A drone's camera gimbal rolls in two bracket plates, and this block hangs both from a plate on rubber dampers. Datum: the roll axis, midway between the brackets; x across, v up, z forward.

- Bracket faces at z = ±16, each with 2.7 mm holes at x = ±17, v = 20 and 31.
- Damped plate: 2 mm thick, underside at v = 52, with 3.2 mm holes at x = 0, z = 4 and −10.
- Between the brackets the gimbal's head sweeps a radius of 17.9 mm.
- A fixed sheet hangs down in front to v = 43, its rear face at z = 14. The block sways up to 4 mm toward it.
- Loads: 19 N of weight in a hard landing, and 6.7 N m about the roll axis if the servo stalls.
- Light, and 100 a year.

The block ties three plates together and has to keep the brackets' bearings in line, so I mill it in one piece from 6061. Its two faces, 32 mm apart, set the brackets.

The lower part is 42 mm wide and takes M2.5 threads, 7 mm deep, from both faces. An arc of 19 mm radius clears the turning head by 1.1 mm. Above it a neck 12 mm wide rises to the damped plate and has two M3 threads in its top.

From v = 39 upward, the neck's front is cut back 7 mm to z = 9. That leaves 5 mm to the fixed sheet, one more than the sway.

A 25 × 11 mm slot saves weight and leaves a bridge 2.5 mm thick under the neck. The stalled servo loads each side of it with 6.7 / 0.025 = 268 N, which over 6.5 mm bends the 32 mm long bridge to about 52 MPa, well below yield.

The part in build123d (millimetres):

```python
"""Head block. Joins the roll brackets to the damped plate. Its z runs forward from the gimbal's middle."""

from build123d import *

PITCH = {2: 0.4, 2.5: 0.45, 3: 0.5, 4: 0.7}
PLATE_T = 2
RAIL_Z = 368
RAIL_CLAMP_DROP = 10
SLUNG_Z = RAIL_Z - RAIL_CLAMP_DROP - PLATE_T  # underside of the plate that the dampers hang from
ROLL_Z = 290
GIMBAL_Y = -96
BRACKET_GAP = 32
YOKE_SWING = 19  # the room that the yoke's head turns in
BALL_GAP = 12
SWAY = 4
DAMPED_Z = SLUNG_Z - BALL_GAP - PLATE_T
HEAD_SCREWS, HEAD_TOP_SCREWS = [(x, v) for x in (-17, 17) for v in (20, 31)], (-100, -86)
DOWN = (Align.CENTER, Align.CENTER, Align.MAX)
Y = Vector(0, 1, 0)
Z = Vector(0, 0, 1)


def facing(point, way):
    """A place at point whose z runs along way."""
    return Plane(origin=point, z_dir=way).location


def outline(corners, radius=0):
    """A polygon with rounded corners; a third number gives a corner a radius of its own."""
    with BuildSketch() as sketch:
        with BuildLine():
            Polyline(*[c[:2] for c in corners], close=True)
        make_face()
        for x, y, *own in corners:
            if r := (own[0] if own else radius):
                fillet(sketch.vertices().sort_by_distance((x, y, 0))[0], r)
    face = sketch.face()
    return face if face.normal_at().Z > 0 else -face


def bore(diameter, depth):
    """A flat-bottomed hole, down from the current places."""
    Cylinder(diameter / 2, depth, align=DOWN, mode=Mode.SUBTRACT)


def tapped(size, depth):
    """A blind thread, with the tap drill four pitches deeper."""
    bore(size, depth)
    bore(size - PITCH[size], depth + 4 * PITCH[size])


top = DAMPED_Z - ROLL_Z
half = [(21, 16, 2), (21, 35, 2), (6, 35, 3.2), (6, top, 0)]
with BuildPart() as block:
    with BuildSketch():
        add(outline(half + [(-x, v, r) for x, v, r in half[::-1]]))
        Circle(YOKE_SWING, mode=Mode.SUBTRACT)
        with Locations((0, 27)):
            SlotOverall(25, 11, mode=Mode.SUBTRACT)
    extrude(amount=BRACKET_GAP / 2, both=True)
    with Locations((0, 39, BRACKET_GAP / 2)):
        Box(20, top, SWAY + 3, align=(Align.CENTER, Align.MIN, Align.MAX), mode=Mode.SUBTRACT)  # clears the fixed sheet in front
    with Locations(*[facing((x, v, s * BRACKET_GAP / 2), s * Z) for x, v in HEAD_SCREWS for s in (-1, 1)]):
        tapped(2.5, 7)
    with Locations(*[facing((0, top, GIMBAL_Y - y), Y) for y in HEAD_TOP_SCREWS]):
        tapped(3, 7)

result = block.part
```
